This is one blade of a two-bladed folding propeller that turns clockwise seen from above, on a crop sprayer that needs 2,000 of them a year. The blade swings on a 16 mm steel bush 34 mm from the rotor axis, between two washers 8 mm apart, and a hub block stands 20 mm inward of the pivot; the propeller measures 762 mm across the tips, has 9 inches of pitch and gives up to 135 N of lift from its two blades at 4,700 rpm. The hub is built for an outward pull of 2.7 kN per blade, and the air carries pesticide mist and dust.

Blades must match each other in weight and shape, and their twisted section suits a mould. Nylon with 30% glass is injected from the root, so that the fibres lie along the pull. The parting line follows the leading and trailing edges.

The root is an eye that reaches 19 mm from the pivot inward and to each side, and 19.6 mm at its rounded corners, so it passes the hub block with 0.4 mm to spare as it swings. It is 8 mm thick to fill the gap between the washers. Solid, it would be a thick lump that sinks as it cools. It is therefore a boss and a rim, each nearly 4 mm wide, joined by a 4 mm web. Beside the hole that leaves about 148 mm², so 2.7 kN gives 18 MPa, with more at the hole's edge. Where the blade leaves the eye, it steps from 8 mm to 5.4 mm thick. About 140 mm² carries the pull there at 19 MPa, which a sharp corner can triple, and the lift bends it too. The step therefore has a 1 mm radius on both faces, which flattens toward the leading and trailing edges. For a stepped bar of these sizes the handbook gives a rise of about 1.8 times, so the pull makes 34 MPa there, and the bending comes on top.

From the pivot the blade runs 347 mm to the tip. The chord grows to 62 mm at 108 mm out and falls to 15 mm. The angle peaks at 19° near the root and drops to 5.5°, following the 9 inch pitch.

CAD program (CadQuery, mm):

```python
"""Blade CW. The origin lies on the pivot's axis, 34 mm from the rotor axis, at the middle of the eye's thickness; x runs out to the tip and z up."""

import math
import cadquery as cq

SIDES = (-1, 1)  # the lower and the upper face
BLADE_PIVOT = 34
ROOT_T, ROOT_R, ROOT_RIM, ROOT_WEB, WASHER_T, BLADE_SPRING = 8, 19, 3.8, 4, 0.5, 1  # the eye bears 2.7 kN at 18 MPa, about 50 at the edge of its hole
BLADE_BUSH = (16, 5.1, ROOT_T + 2 * WASHER_T + BLADE_SPRING)  # the screw is tightened on it, and a wave washer sets the friction
ROOT_FILLET = 1  # from the eye down to the blade, where a sharp corner could triple the pull's 19 MPa
PROP_D = 762


def outline(end, radius, inset=0.0):
    """The eye's outline as far as x = end, with corners of that radius there, drawn in by inset."""
    left, right, half = inset - ROOT_R, end - inset, ROOT_R - inset
    sketch = (
        cq.Sketch()
        .push([((left + right) / 2, 0)])
        .rect(right - left, 2 * half)
        .reset()
        .vertices("<X")
        .fillet(half - 1.5)
        .reset()
    )
    return sketch.vertices(">X").fillet(radius - inset).reset() if radius else sketch


def drafted(end, radius, z0, z1, draft, inset=0.0):
    """An upright prism that narrows from z0 to z1."""
    lean = abs(z1 - z0) * math.tan(math.radians(draft))
    return (
        cq.Workplane("XY")
        .placeSketch(
            outline(end, radius, inset).moved(cq.Location((0, 0, z0))),
            outline(end, radius, inset + lean).moved(cq.Location((0, 0, z1))),
        )
        .loft(ruled=True)
    )


BLADE_ROWS = [(ROOT_R + ROOT_FILLET, 36, 0, 5.4), (28, 37, 4, 5.1), (45, 44, 12, 4.7), (70, 56, 19, 4.5), (108, 62, 15, 4.4), (160, 57, 11, 4.2),
              (220, 48, 8.5, 3.6), (280, 37, 7, 2.8), (325, 27, 6, 2.1), (PROP_D / 2 - BLADE_PIVOT, 15, 5.5, 1.5)]
AEROFOIL = [(0, 0), (0.02, 0.42), (0.1, 0.8), (0.3, 1), (0.55, 0.85), (0.8, 0.52), (0.96, 0.28), (1, 0)]  # share of chord, share of thickness


def blade_line(row, spin, face):
    """Points from the leading to the trailing edge: on the upper face (+1), the lower (-1) or between them (0)."""
    x, chord, angle, thick = row
    camber = 0.04 * chord * min(angle / 5, 1)
    section = cq.Location((x, 0, 0), (1, 0, 0), spin * angle)
    lead = 0.5 - 0.1 * min(angle / 5, 1)
    points = [(0, spin * chord * (lead - s), 4 * camber * s * (1 - s) + face * share * thick / 2) for s, share in AEROFOIL]
    return [cq.Vector((section * cq.Location(point)).toTuple()[0]) for point in points]


def blade_curve(row, spin, face):
    return cq.Edge.makeSpline(blade_line(row, spin, face), parameters=[0, 0.04, 0.12, 0.32, 0.56, 0.8, 0.96, 1])


def blade_loft(rows, spin, ruled=False):
    return cq.Solid.makeLoft([cq.Wire.assembleEdges([blade_curve(row, spin, face) for face in SIDES]) for row in rows], ruled)


def blade_span(spin):
    return blade_loft(BLADE_ROWS, spin)


def blade_fillet(spin):
    """The radius between eye and blade, in narrow flats. It ends 0.02 proud of the blade, so that the solids join face on face."""
    x, chord, angle, thick = BLADE_ROWS[0]
    rows = []
    for step in range(0, 91, 15):
        turn = math.radians(step)
        grow = ROOT_FILLET * (1 - math.sin(turn)) + 0.02
        rows.append((x - ROOT_FILLET * math.cos(turn), chord + grow, angle, thick + 2 * grow))
    return blade_loft(rows, spin, ruled=True)


def blade_root():
    """A boss round the bush and a rim, with a web between them."""
    boss = BLADE_BUSH[0] / 2 + ROOT_RIM
    floor, face = ROOT_WEB / 2, ROOT_T / 2
    core = (
        cq.Workplane("XZ")
        .polyline([(0, floor), (boss + 0.3, floor), (boss + 0.1, face), (0, face)])
        .close()
        .revolve(360, (0, 0, 0), (0, 1, 0))
    )
    pocket = drafted(ROOT_R, 6, floor, face, -2, ROOT_RIM).cut(core)
    beyond = cq.Workplane("XY", origin=(ROOT_R, 0, 0)).box(4, 3 * ROOT_R, 2 * ROOT_T, centered=(False, True, True))
    hole = cq.Workplane("XY").circle((BLADE_BUSH[0] + 0.25) / 2).extrude(ROOT_T, both=True)
    return (
        drafted(ROOT_R + 2, 0, 0, face, 2)
        .cut(pocket)
        .mirror("XY", union=True)
        .cut(beyond)
        .cut(hole)
    )


spin = -1

result = blade_root().union(blade_fillet(spin)).union(blade_span(spin))
```
